This piece holds the upper end of a coil spring round a fixed, ground 12 mm rod, under a steel roof. Measure everything down from the roof's underside, on the rod's axis.

The spring is 28 mm outside and 23.6 inside, and its upper end lies at 10 mm. It must stay centred on the rod. Below, the top of a rubber stop washer, 21 mm across, lies at 41.7 mm and needs backing. Two screw heads, 10 mm across and 6 high, hang from the roof. Their centres are 11 mm to one side of the rod and 10 mm before and behind it.

The spring pushes with up to 60 N. When the wheel below reaches its stop, spring and washer together push with 220 N. Some damp reaches the place. Four go into each robot, 1,200 a year.

One turned sleeve does three jobs: it seats the spring, centres it and backs the stop. Acetal doesn't rust, and at this number I turn it from bar and save a mould.

The flange is 28 mm across, like the spring, and 3 mm thick. Below it a 21 mm spigot runs 31.7 mm down to the washer. It fits inside the spring with 1.3 mm all round. The bore is 12.2 mm for the 12 mm rod.

Above the flange a neck of 17 mm stands against the roof. The screw heads come within 9.9 mm of the rod's axis, so the 8.5 mm neck radius clears them by 1.4 mm. The neck is 7 mm long, which keeps the flange 1 mm below the 6 mm heads. Its end face, less the bore's chamfer, has 90 mm², so 220 N presses with 2.4 MPa.

The model, in build123d:

```python
"""Spring seat. z = 0 bears on the spring and z points up, so the roof's underside is at z = 10. Its spigot guides the spring's upper end and backs the buffer, the rubber stop washer."""

from build123d import *

HEAVY = 2
WHEEL_D = 150
AXLE_Z = WHEEL_D / 2
HOUSING_TOP = 192
TRAVEL = (-12, 15)  # the wheel's way down and up from its normal height
BUSH_D = 21
BUSH_L = 57
BUSH_LEDGE = (14, 3)
CAP_GAP = 0.3
SPRING_D = 28
SEAT_NECK, SEAT_T, SEAT_BORE = (17, 7), 3, 12.2  # the neck leaves room for the screw heads under the roof
BUFFER = (21, 11.5, 4)  # outside, bore, thickness: it grips the rod
ROOF_Z = HOUSING_TOP - HEAVY
AXLE_FLAT = 6
CHAMFER = 0.5
CAP_Z = AXLE_Z - AXLE_FLAT
CARRIER_LOW = CAP_Z + CAP_GAP
BUSH_Z = CARRIER_LOW + BUSH_LEDGE[1]
SEAT_LOW = BUSH_Z + BUSH_L + TRAVEL[1] + BUFFER[2]
SPRING_TOP = ROOF_Z - SEAT_NECK[1] - SEAT_T


def turned(*outline):
    """A half section, as (r, z), revolved about z."""
    with BuildPart() as body:
        with BuildSketch(Plane.XZ):
            Polygon(*outline, align=None)
        revolve(axis=Axis.Z)
    return body.part


r, bore, neck, low, top = BUSH_D / 2, SEAT_BORE / 2, SEAT_NECK[0] / 2, SEAT_LOW - SPRING_TOP, ROOF_Z - SPRING_TOP

result = turned((bore + CHAMFER, low), (r - 1, low), (r, low + 1), (r, 0), (SPRING_D / 2, 0), (SPRING_D / 2, SEAT_T), (neck, SEAT_T), (neck, top),
              (bore + CHAMFER, top), (bore, top - CHAMFER), (bore, low + CHAMFER))
```
